When a loadbreak plug is pulled off under current, an arc can reach for the nearest earthed surface on the plug's own arm. Cover that surface. Measured back from the plug's mouth, the arm is an insulating cuff 71 mm across for 10.5 mm, then about 69 mm across to beyond 100 mm, and its earthed rubber skin begins at 19 mm. We want at least 50 mm of insulated surface between the mouth and bare skin. The cover stays on for life outdoors, goes through a rubber cure at about 170 °C with the plug, and must leave the arm no wider than 80 mm. Yearly need is 50,000.

Uncovered, the skin is only 19 mm from the mouth. A plain tube that starts at the cuff's step and runs back 45 mm moves the nearest bare skin to 10.5 + 45 = 55.5 mm, and overlaps the covered skin by 36.5 mm.

I use insulating EPDM, which stands the cure and bonds to a rubber arm with a cement that cures along with it. The bore is 69 mm to fit the arm. The outside is 71 mm, so the 1 mm wall lies flush with the cuff and leaves no step there.

With one section from end to end, the part needs no mould: it is cut to length from extruded tube with square ends.

The part in CadQuery (millimetres):

```python
"""Arc sleeve."""

import cadquery as cq

ARM_R = 34.5
CUFF_R = 35.5
SLEEVE_L = 45

sleeve = cq.Workplane("XY").circle(CUFF_R).circle(ARM_R).extrude(SLEEVE_L)

result = sleeve
```
